Datum: the castor's swivel axis at the top of a 4 mm aluminium base plate, whose underside is 17 mm above the court.

- Holds the rear castor, two charging contacts, the power button and the charging jack of a court robot.
- Castor: M6 stem, seat 13 mm up, 22 mm flange; its 25 mm wheel trails 9 mm and swings all round through a 46 mm hole in the plate. Load 6 N.
- Plate: M3 screws from below, 30 mm to each side.
- Contacts: M4 studs 43 mm to each side and 8 mm behind, through 13 mm holes in the plate. Their heads seat 7 mm below the datum. They carry 24 V and may not touch the plate.
- Button (16 mm thread, left) and jack (8 mm thread, right): 13 mm to each side, 33 mm up, mounting face 23.5 mm behind, facing rearward.
- Room: 50 mm high.
- Outdoors. 100 a year.

Four jobs at odd heights would take several brackets, and the contacts need insulation anyway. One piece of sintered PA12 does it all, built axis upright.

The middle is a cone, 46 mm across inside at the plate and 29 at the top, which clears the swinging wheel. Its roof is 4 mm thick under the M6 nut, and the walls are 2.5 to 3. Ears 10 mm high take heat-set M3 inserts from below.

Two wings, 2.5 mm thick, end in 12.6 mm bosses that pass down through the plate's 13 mm holes. So nylon lies between each stud and the aluminium, and the heads seat 3 mm below the plate.

Button and jack stand in a 3 mm panel. A thumb pushes it at 33 mm height, so a 2.5 mm web at each side ties it to the base, up to 20 mm. The panel ends 46 mm up, inside the room.

The model, in CadQuery:

```python
"""Castor well. Its wings carry the charging contacts, clear of the plate, and its panel the button and the jack."""

import cadquery as cq

WALL = 2.5
INSERT_D = 4
INSERT_L = 6
BOSS_D = 9
BOSS_H = 10
SINTER_PLAY = 0.3  # of a bought or machined part in a sintered hole
PLATE_Z = 17
PLATE_T = 4
FLOOR = PLATE_Z + PLATE_T
CONTACT_X, CONTACT_Y, CONTACT_SEAT, CONTACT_HOLE = 43, 228, (PLATE_Z - 3, FLOOR + 2.5), 13  # charging contacts under the tail
PANEL_X, PANEL_Y, PANEL_Z, PANEL_T = 13, 243.5, 54, 3  # button and charging jack stand on the chassis, so that no lead goes to the shell
BUTTON_D, JACK_D = 16, 8
CASTOR_Y = 220
CASTOR_H = 34
CASTOR_HOLE = 46
CASTOR_EARS = 30
CASTOR_SEAT = 4


def both(points):
    """The points and their mirror images across the robot's middle."""
    return [(side * x, *rest) for x, *rest in points for side in (1, -1)]


def pegs(points, z, d, length):
    """Cylinders standing on the points at height z."""
    return cq.Workplane("XY", origin=(0, 0, z)).pushPoints(points).circle(d / 2).extrude(length)


def turned(points):
    """A turned piece, from its (radius, z) corners."""
    return cq.Workplane("XZ").polyline(points).close().revolve(360, (0, 0, 0), (0, 1, 0))


inner, top = CASTOR_HOLE / 2, CASTOR_H - FLOOR
contacts, (low, high) = both([(CONTACT_X, CONTACT_Y - CASTOR_Y)]), (z - FLOOR for z in CONTACT_SEAT)

well = turned([(0, 0), (inner + WALL, 0), (inner + WALL, 3), (15.5, top + CASTOR_SEAT), (0, top + CASTOR_SEAT)])
ears = cq.Workplane("XY").slot2D(2 * CASTOR_EARS + BOSS_D, BOSS_D).extrude(BOSS_H)
wings = (
    cq.Workplane("XY")
    .center(0, CONTACT_Y - CASTOR_Y)
    .slot2D(2 * CONTACT_X + CONTACT_HOLE + 4, CONTACT_HOLE + 4)
    .extrude(high)
)
well = well.union(ears).union(wings).union(pegs(contacts, low, CONTACT_HOLE - 0.4, -low))

back, level = PANEL_Y - CASTOR_Y, PANEL_Z - FLOOR
panel = (
    cq.Workplane("XZ", origin=(0, back, 0))
    .center(0, (level + PANEL_X) / 2)
    .rect(4 * PANEL_X, level + PANEL_X)
    .extrude(PANEL_T)
    .edges("|Y and >Z")
    .fillet(PANEL_X)
)
for x, d in ((PANEL_X, BUTTON_D), (-PANEL_X, JACK_D)):
    panel = panel.cut(
        cq.Workplane("XZ", origin=(x, back, level)).circle((d + SINTER_PLAY) / 2).extrude(PANEL_T)
    )
well = well.union(panel)

for side in (1, -1):
    well = well.union(
        cq.Workplane("YZ", origin=(side * (2 * PANEL_X - WALL / 2), 0, 0))
        .polyline([(0, 0), (back, 0), (back, level - PANEL_X), (back - PANEL_T, level - PANEL_X)])
        .close()
        .extrude(WALL / 2, both=True)
    )

result = (
    well.cut(turned([(0, 0), (inner, 0), (inner, 2), (14.5, top), (0, top)]))
    .cut(pegs([(0, 0)], top, 6.4, CASTOR_SEAT))
    .cut(pegs(contacts, low, 4.3, high - low))
    .cut(pegs(both([(CASTOR_EARS, 0)]), 0, INSERT_D, INSERT_L + 2))
)
```
